This arm carries one motor, a satellite mast and a rangefinder on a delivery drone. Positions are radii from the craft's axis; heights are from the arm's middle.

- It lies between two plates 19 mm apart, held at 121 and 171 by M4 bolts in 6.95 mm sleeves. The sleeves stand on the arm's lower wall, with a 5.95 mm spigot through it.
- Motor: M3 bolts at 409 and 471 in 6 mm posts from above. Design load 38 N upward at 440.
- Mast: M3 at 208 in a 5 mm sleeve from above.
- Rangefinder bracket on the rear flank: M3 at 392 and 439, 5.3 below the middle, in 5 mm sleeves from the rear.
- Three 2.6 mm motor leads run inside and leave at the root, inboard of 113. A cap slips over the outer end from 476 and stops at 482.
- Outdoor use; 50 a year.

Bolts come through from two directions and leads have to run inside, so a square tube is the natural stock: 19 x 19 x 1.5 mm in 6061-T6, sawn from 113 to 482, drilled in a jig and anodised. It needs no tooling beyond the jig.

The worst section is at the 171 bolt, where the holes leave about 3,900 mm⁴. The motor's lift gives 38 × 269 = 10.2 N m there, or 25 MPa, so the wall could take far more.

Each hole is stepped across the tube. The wall where the sleeve enters is opened to pass it: 7 mm for the hub, 6.2 for the motor posts and 5.2 for the others. The far wall has only the spigot's or the bolt's hole, 6 or 3.4 mm. The sleeve stands on that wall, so tightening the bolt doesn't crush the tube. The 16 mm bore leaves 5 mm beside a motor post for the leads.

The model, in FreeCAD:

```python
"""Rangefinder arm."""

import FreeCAD as App
import Part
from FreeCAD import Vector

CLEAR_M3 = 3.4
TUBE, TUBE_WALL = 19, 1.5
BORE = TUBE - 2 * TUBE_WALL
ARM_TOP = 355
ARM_Z = ARM_TOP - TUBE / 2
SIDE_ROOT = 113
ARM_END = 482
ROOT_INSET, OUTER_BOLT = 8, 171  # the inner bolt stands this far from the tube's end
SLEEVE_D = 7
SPIGOT_D = 6
SLIM_SLEEVE_D = 5
SLEEVE_PLAY = 0.2
MOTOR_R = 440
MOTOR_BOLTS = (MOTOR_R - 31, MOTOR_R + 31)
MOTOR_POST_SHANK = 6
MAST_R = 208
RANGER_BOLTS = (392, 439)
RANGER_BOLT_Z = 340.2

DOWN = Vector(0, 0, -1)
ACROSS = Vector(0, 1, 0)


def counterbore(point, way, hole_d, sleeve_d):
    """A hole through the whole tube, widened as far as the tube's middle."""
    hole = Part.makeCylinder(hole_d / 2, TUBE, point, way)
    sleeve = Part.makeCylinder(sleeve_d / 2, TUBE / 2, point, way)
    return hole.fuse(sleeve)


root = SIDE_ROOT
length = ARM_END - root

arm = Part.makeBox(length, TUBE, TUBE, Vector(root, -TUBE / 2, -TUBE / 2))
arm = arm.cut(Part.makeBox(length, BORE, BORE, Vector(root, -BORE / 2, -BORE / 2)))

holes = []
for r in (root + ROOT_INSET, OUTER_BOLT):
    holes.append(counterbore(Vector(r, 0, TUBE / 2), DOWN, SPIGOT_D, SLEEVE_D))
for r in MOTOR_BOLTS:
    holes.append(counterbore(Vector(r, 0, TUBE / 2), DOWN, CLEAR_M3, MOTOR_POST_SHANK + SLEEVE_PLAY))
holes.append(counterbore(Vector(MAST_R, 0, TUBE / 2), DOWN, CLEAR_M3, SLIM_SLEEVE_D + SLEEVE_PLAY))
for r in RANGER_BOLTS:
    seat = Vector(r, -TUBE / 2, RANGER_BOLT_Z - ARM_Z)
    holes.append(counterbore(seat, ACROSS, CLEAR_M3, SLIM_SLEEVE_D + SLEEVE_PLAY))

for hole in holes:
    arm = arm.cut(hole)

result = arm.removeSplitter()
Part.show(result)
```
